- Floor of one bay in the trough of a machine bed. It carries a cable channel, and a fitter sometimes steps beside that channel (1 kN).
- Datum: middle of the bay, x across, y along.
- Trough walls at x ±220, with ledges 20 wide along them. Cross members 80 wide at y ±480. All tops are level, and the next bay's floor starts at y ±480.
- M6 threads in the cross members: at y −460 and +460, x −102 and 68; at y −460 also x −57, −17 and 23.
- The cable channel is 196 wide, flat underneath, with its middle at x −17. It runs along the bay. In one bay of the four it is only 135 wide from y −480 to +250.
- Indoors, oil drips and grinding dust, so it must not be slippery.
- 160 a year, all alike.

Grip is wanted only where a foot can land, and the channel needs a flat bed. Rolled chequer plate has its pattern all over, so I emboss ribs into plain 3 mm DC01 sheet on the punch that also makes the holes.

The ribs are 1.5 high, turned 45 degrees alternately, in four rows on each side. The first row's middle is 112 from the channel's middle, so the ribs start about 5 clear of its side. Where the channel is only 135 wide, a plain strip of about 35 is left on each side of it; a shoe is about 100 wide and still reaches the ribs. Being pressed up from below, they leave the underside free to lie on the ledges.

The sheet is 436 x 958. That gives 2 of play at each wall and 2 between bays, and it still rests 18 on each ledge and 39 on each cross member. Seven holes of 6.6 match the M6 threads. All four sheets get the same pattern, even where some holes stay empty. How far the sheet dips under a fitter is to be tested.

CAD program (CadQuery, mm):

```python
"""Tread plate."""

import cadquery as cq

BED_W = 640
BEAM_W = 100
TROUGH = BED_W - 2 * BEAM_W
STATION_PITCH = 960
LANE = -17  # middle of the cable channel
SHEET_T, SHEET_W, SHEET_L, SHEET_SCREW = 3, TROUGH - 4, STATION_PITCH - 2, 20
TRAY_SCREW, DUCT_SCREW = 85, 40  # to each side of the lane
TREAD_L, TREAD_W, TREAD_H, TREAD_PITCH, TREAD_ROWS, TREAD_FROM = 16, 3, 1.5, 25, 36, 112
CLEAR = {4: 4.5, 5: 5.5, 6: 6.6, 8: 9, 10: 11, 12: 13.5, 16: 17.5}
SIDES = (1, -1)


def pair(x, rows, middle=0):
    return [(middle + s * x, y) for y in rows for s in SIDES]


SHEET_ROW = STATION_PITCH / 2 - SHEET_SCREW
SHEET_HOLES, SHEET_DUCT_HOLES = pair(TRAY_SCREW, (-SHEET_ROW, SHEET_ROW), LANE), pair(DUCT_SCREW, [-SHEET_ROW], LANE) + [(LANE, -SHEET_ROW)]
TREADS = [(LANE + s * (TREAD_FROM + TREAD_PITCH * i), TREAD_PITCH * (j - (TREAD_ROWS - 1) / 2), 45 if (i + j) % 2 else -45)
          for s in SIDES for i in range(4) for j in range(TREAD_ROWS)]

rib = (
    cq.Workplane("XY")
    .rect(TREAD_L + 2 * TREAD_H, TREAD_W + 2 * TREAD_H)
    .workplane(offset=TREAD_H)
    .rect(TREAD_L, TREAD_W)
    .loft(ruled=True)
)
treads = cq.Workplane("XY").newObject(
    [rib.val().moved(cq.Location((x, y, 0), (0, 0, turn))) for x, y, turn in TREADS]
)

sheet = (
    cq.Workplane("XY")
    .rect(SHEET_W, SHEET_L)
    .pushPoints(SHEET_HOLES + SHEET_DUCT_HOLES)
    .circle(CLEAR[6] / 2)
    .extrude(SHEET_T)
    .union(treads.translate((0, 0, SHEET_T)))
    .cut(treads)
)

result = sheet
```
